- Holds a spray nozzle on top of a robot's lance arm and leads the liquid to it.
- Datum: top face of the arm, on the lance's axis.
- From the arm rises an aluminium tube, 6 mm outside and 4 mm inside, 14 mm long above the datum. The lance is glued over it and stands on the arm, which is 26 mm wide.
- The nozzle has a head 9 mm in diameter and an M6 × 1 shank 15 mm long. Its seat should be 40 to 60 mm above the arm.
- Liquid: water with fertiliser or plant treatment, at 0.1 bar.
- Load: a 10 N knock at the nozzle's end, 9 mm above its seat.
- Sun and spray. The yearly need is one.

PVC stands up to fertiliser solutions, glues well and takes a thread, and a single round part is quickest on the lathe.

The lance is 50 mm long. Its foot is 15 mm across for 8 mm, which gives a broad glue face on the arm, and it then tapers to 11 mm, still 1 mm wider than the nozzle all round. A knock gives 10 × 59 = 590 N mm at the foot, or 1.8 MPa on the ring of 15 mm outside and 6.1 inside.

The socket for the tube is 6.1 mm wide and 14 mm deep, and a 4 mm bore carries on the tube's own. From the tip, the M6 thread runs 17 mm deep, 2 mm past the shank's end, in a core hole of 21 mm that gives the tap room to run out. The wall around the thread is 2.5 mm at its thinnest.

CAD program (build123d, mm):

```python
"""Lance."""

import math
from build123d import *

DRILL_POINT = math.tan(math.radians(90 - 118 / 2))
LANCE_D, LANCE_TIP_D, LANCE_L, LANCE_BORE, LANCE_SOCKET = 15, 11, 50, 4, 14
NOZZLE_THREAD = 6
NOZZLE_PITCH = 1
NOZZLE_CORE = NOZZLE_THREAD - NOZZLE_PITCH
LANCE_COLLAR, LANCE_SOCKET_D, LANCE_TAP_DEPTH, LANCE_CORE_DEPTH = 8, 6.1, 17, 21

socket, bore, core = LANCE_SOCKET_D / 2, LANCE_BORE / 2, NOZZLE_CORE / 2
with BuildPart() as lance:
    with BuildSketch(Plane.XZ):
        Polygon((socket, 0), (LANCE_D / 2, 0), (LANCE_D / 2, LANCE_COLLAR), (LANCE_TIP_D / 2, LANCE_L), (core, LANCE_L), (core, LANCE_L - LANCE_CORE_DEPTH),
                (bore, LANCE_L - LANCE_CORE_DEPTH - (core - bore) * DRILL_POINT), (bore, LANCE_SOCKET + (socket - bore) * DRILL_POINT), (socket, LANCE_SOCKET), align=None)
    revolve(axis=Axis.Z)
    with Locations((0, 0, LANCE_L)):
        Hole(NOZZLE_THREAD / 2, LANCE_TAP_DEPTH)

result = lance.part
```
